The housing is the body of a servo motor: it holds the steel stator against 23.2 Nm at 110 °C, carries its heat away and joins the two end castings, within a section 160 mm square, 4,000 times a year. Measured from its front face and axis, the front casting enters with a 130.93 mm spigot, 11 mm long with a 2 mm O-ring, eight M5 screws at (±41.5, ±64) and (±64, ±41.5) and a 3 mm dowel at (0, −68.5); the stator, 130 +0.07/−0.04 mm across, sits from 52 to 102.75 mm; and at 224 mm the rear casting has the same spigot, four M5 screws at (±41.5, ±64) and a dowel at (64, −41.5). Mounting bolts with 20 mm washers stand at (±58.3, ±58.3) and are tightened from behind, and a 115 mm brake with 2.4 mm leads beside it fills the rear.

The section can stay the same over 224 mm, so I extrude it in 6063-T6, saw it and machine only bores, ends, threads and dowel holes.

The stator seat is bored to 129.8 +0/−0.04 mm and shrunk on. Aluminium outgrows steel by 0.0015 mm per kelvin here, so of 0.2 mm about 0.07 mm is left at 110 °C. At the tightest fit, 0.31 mm, cold hoop stress averages at most 0.31/130 × 69 GPa = 165 MPa, just under the alloy's yield. The thinnest walls see more, so that pair has to be tested. A 128 mm bore behind the seat leaves a 1 mm shoulder that stops the stator at 102.75 mm.

Both ends are bored to 131 mm, 0.07 mm over the spigots, with a tapered lead-in for the O-rings. Behind the stator that leaves 8 mm beside the brake for the leads.

The corners are cut back by 24 mm, which clears the washers by 0.8 mm. Two open grooves each on the left and right, and four closed cavities, two above and two below, take out thick metal and even the walls for extrusion. The screws keep solid lands next to the corners.

CAD program (CadQuery, mm):

```python
"""Housing."""

from math import radians, tan
import cadquery as cq

SQUARE = 143
HALF = SQUARE / 2
PITCH = {3: 0.5, 4: 0.7, 5: 0.8, 10: 1.5}  # ISO 261 coarse threads
FRAME_SCREW = (41.5, 64)  # eight M5, a pair beside each corner
DOWEL_XY, DOWEL_D, DOWEL_L, DOWEL_OUT = (0, -68.5), 3, 10, 4  # clocks the flange
REAR_DOWEL_XY = (FRAME_SCREW[1], -FRAME_SCREW[0])  # clocks the rear casting
SPIGOT_D = 131
CORD_LEAD_IN = (0.8, 2.2)  # wide, long
FLANGE_T = 14
HOUSING_L = 224
RELIEF, RELIEF_R, EDGE_R = 47.5, 6, 3
GROOVE_FROM, GROOVE_ROOT, GROOVE_TO, GROOVE_DEPTH = 17, 28, 34.5, 7.5
HOUSING_BORE, STATOR_SHOULDER_L = 128, 6  # as extruded
VOID_CORNERS = [(12, 68.5, 1.5), (36, 58, 1.5), (36, 68.5, 1.5)]  # keep the top and bottom walls even
SHRINK_FIT, STATOR_RELIEF = 0.2, 1.4
FRAME_THREAD_L = 16
SHEET, SHEETS, STACK_AT = 0.35, 145, 66
STACK_L = SHEET * SHEETS
STATOR_D = 130


def mirrored(quarter):
    """The four quarters of an outline that is symmetric about X and Y."""
    upper = quarter + [(-x, y, r) for x, y, r in reversed(quarter)]
    return upper + [(x, -y, r) for x, y, r in reversed(upper)]


def prism(corners, length):
    """A bar along Z through corners (x, y, radius)."""
    body = cq.Workplane("XY").polyline([c[:2] for c in corners]).close().extrude(length)
    for radius in sorted({r for _, _, r in corners}):
        spots = [cq.Vector(x, y, length / 2) for x, y, r in corners if r == radius]
        body = (
            body.edges("|Z")
            .filter(lambda e: any((e.Center() - s).Length < 1e-4 for s in spots))
            .fillet(radius)
        )
    return body


def turned(corners):
    """Half a section through the axis, from corners (r, z), revolved."""
    return cq.Workplane("XZ").polyline(corners).close().revolve(360, (0, 0, 0), (0, 1, 0))


def lean(height, angle):
    return height * tan(radians(angle))


def drill_depth(d, thread_length):
    return thread_length + 2 * PITCH[d]


def drilled(d, depth):
    """A blind hole from z = 0 downward, with the point of a 140 degree drill."""
    return turned([(0, 0), (d / 2, 0), (d / 2, -depth), (0, -depth - lean(d / 2, 20))])


def tapped(d, length):
    """A blind tapped hole from z = 0 downward."""
    thread = cq.Workplane("XY").circle(d / 2).extrude(-length)
    return drilled(d - PITCH[d], drill_depth(d, length)).union(thread)


def from_front(hole):
    """A hole turned to go in from the face that looks toward the shaft end."""
    return hole.rotate((0, 0, 0), (1, 0, 0), 180)


def frame_screws():
    a, b = FRAME_SCREW
    return [(sx * x, sy * y) for x, y in ((a, b), (b, a)) for sx in (1, -1) for sy in (1, -1)]


def shield_screws():
    return frame_screws()[:4]


def housing_corners():
    groove = [(HALF, GROOVE_FROM, 1), (HALF - GROOVE_DEPTH, GROOVE_ROOT, 2), (HALF, GROOVE_TO, 1)]
    corner = [(HALF, RELIEF, EDGE_R), (RELIEF, RELIEF, RELIEF_R), (RELIEF, HALF, EDGE_R)]
    return mirrored(groove + corner)


def housing_bore_front():
    """Spigot seat, stator seat and the stator's shoulder, from the front face inward."""
    seat, stator, start = SPIGOT_D / 2, (STATOR_D - SHRINK_FIT) / 2, STACK_AT - FLANGE_T
    end = start + STACK_L
    return [
        (seat + CORD_LEAD_IN[0], 0),
        (seat, CORD_LEAD_IN[1]),
        (seat, start - 3),
        (stator, start - 1),
        (stator, end - STATOR_RELIEF),
        (seat, end - STATOR_RELIEF),
        (seat, end),
        (HOUSING_BORE / 2, end),
    ]


def housing_bore_rear():
    seat, shoulder = SPIGOT_D / 2, STACK_AT + STACK_L + STATOR_SHOULDER_L - FLANGE_T
    return [
        (seat + CORD_LEAD_IN[0], HOUSING_L),
        (seat, HOUSING_L - CORD_LEAD_IN[1]),
        (seat, shoulder + 1.5),
        (HOUSING_BORE / 2, shoulder),
    ]


def housing_voids():
    return [[(sx * x, sy * y, r) for x, y, r in VOID_CORNERS] for sx in (1, -1) for sy in (1, -1)]


housing = prism(housing_corners(), HOUSING_L)
for void in housing_voids():
    housing = housing.cut(prism(void, HOUSING_L))
housing = housing.cut(turned([(0, 0), *housing_bore_front(), *housing_bore_rear()[::-1], (0, HOUSING_L)]))

screw_hole = tapped(5, FRAME_THREAD_L)
for x, y in frame_screws():
    housing = housing.cut(from_front(screw_hole).translate((x, y, 0)))
for x, y in shield_screws():
    housing = housing.cut(screw_hole.translate((x, y, HOUSING_L)))

dowel_hole = drilled(DOWEL_D, DOWEL_L - DOWEL_OUT + 1)
housing = housing.cut(from_front(dowel_hole).translate((*DOWEL_XY, 0)))
housing = housing.cut(dowel_hole.translate((*REAR_DOWEL_XY, HOUSING_L)))

result = housing
```
